Close the forearm of a stage robot with a second half-shell, two a year, identical for left and right arm.

All from the elbow axis in mm, x forward, y left, z up. The existing half runs from z −134 to −30. It has a right wall with its inner face at y −25.5, ending at x −38, and a front wall at x 24. A flap on the left has its outer face at y 25.5 and reaches back to x 10. The bend between front and flap has an outside radius of 2.5. The flap has 3.1 holes at x 15.5, z −48 and −108.

M3 screws clamp the side walls onto 51 long columns at x ±5, z −34. Prop screws, M3, sit at x −17, z −94 and −103. A jam puts up to 40 N on each clamp screw. Low weight matters.

Two walls are missing, the left and the rear, so one bend makes the piece. I use 1 mm 5052 aluminium, laser-cut and bent on the brake. A 3 mm screw under 40 N bears on it with 13 MPa.

The left wall lies flat on the flap, which makes the shell 53 mm wide outside. It stops at x 21.5, just where the flap's bend begins, so its edge doesn't ride up on the curve. Two 3.1 mm holes meet those in the flap and take 3 mm rivets.

The rear wall isn't joined to the right wall. It stops 2 mm short, and that open seam takes up the error of the bends, so the clamp screws alone set the width. The screw holes are 3.4 mm. The length matches the other half, 104 mm.

The part in build123d (millimetres):

```python
"""Forearm back."""

from functools import cache
from itertools import pairwise
from build123d import *

SHELL_T, SHELL_R = 1, 1.5
CLEAR = {2: 2.4, 3: 3.4, 4: 4.5}
EAR_HOLES = [(x, y) for x in (-34, 14) for y in (-5, 5)]  # 48 x 10
FOREARM_X, FOREARM_W, FOREARM_Z = (-38, 24), 53, (-134, -30)
FOREARM_HOLES, FOREARM_SEAM = [(-17, -94), (-17, -103)], 2
FOREARM_RIVETS = [(15.5, -48), (15.5, -108)]
RIVET_D = 3
FAR_EAR = [hole for hole in EAR_HOLES if hole[0] < 0]


def bent_section(outside, t, r):
    """Section of a sheet that turns left at each corner of its outside line."""
    points = [Vector(p) for p in outside]
    lefts = [Vector(a.Y - b.Y, b.X - a.X).normalized() for a, b in pairwise(points)]
    inside = [p + (m + n) * (t / (1 + m.dot(n))) for p, m, n in zip(points, [lefts[0], *lefts], [*lefts, lefts[-1]])]
    with BuildSketch() as section:
        Polygon(*points, *reversed(inside), align=None)
        for line, radius in ((points, r + t), (inside, r)):
            fillet([section.vertices().sort_by_distance(corner)[0] for corner in line[1:-1]], radius)
    return section.sketch


def circles(places, d):
    with BuildSketch() as sketch:
        with Locations(*places):
            Circle(d / 2)
    return sketch.sketch


def forearm_half(outside):
    """Origin on the elbow axis."""
    with BuildPart() as half:
        with BuildSketch(Plane.XY.offset(FOREARM_Z[0])):
            add(bent_section(outside, SHELL_T, SHELL_R))
        extrude(amount=FOREARM_Z[1] - FOREARM_Z[0])
        with BuildSketch(Plane.XZ):
            add(circles([(y, x) for x, y in FAR_EAR] + FOREARM_HOLES, CLEAR[3]))
        extrude(amount=FOREARM_W / 2, both=True, mode=Mode.SUBTRACT)
        with BuildSketch(Plane.XZ):
            add(circles(FOREARM_RIVETS, RIVET_D + 0.1))
        extrude(amount=-FOREARM_W / 2, mode=Mode.SUBTRACT)
    return half.part


@cache
def make_forearm_back():
    """Left wall and rear; the seam at the rear right corner stays open."""
    (rear, front), half = FOREARM_X, FOREARM_W / 2
    return forearm_half([(front - SHELL_T - SHELL_R, half), (rear, half), (rear, -half + SHELL_T + FOREARM_SEAM)])


result = make_forearm_back()
```
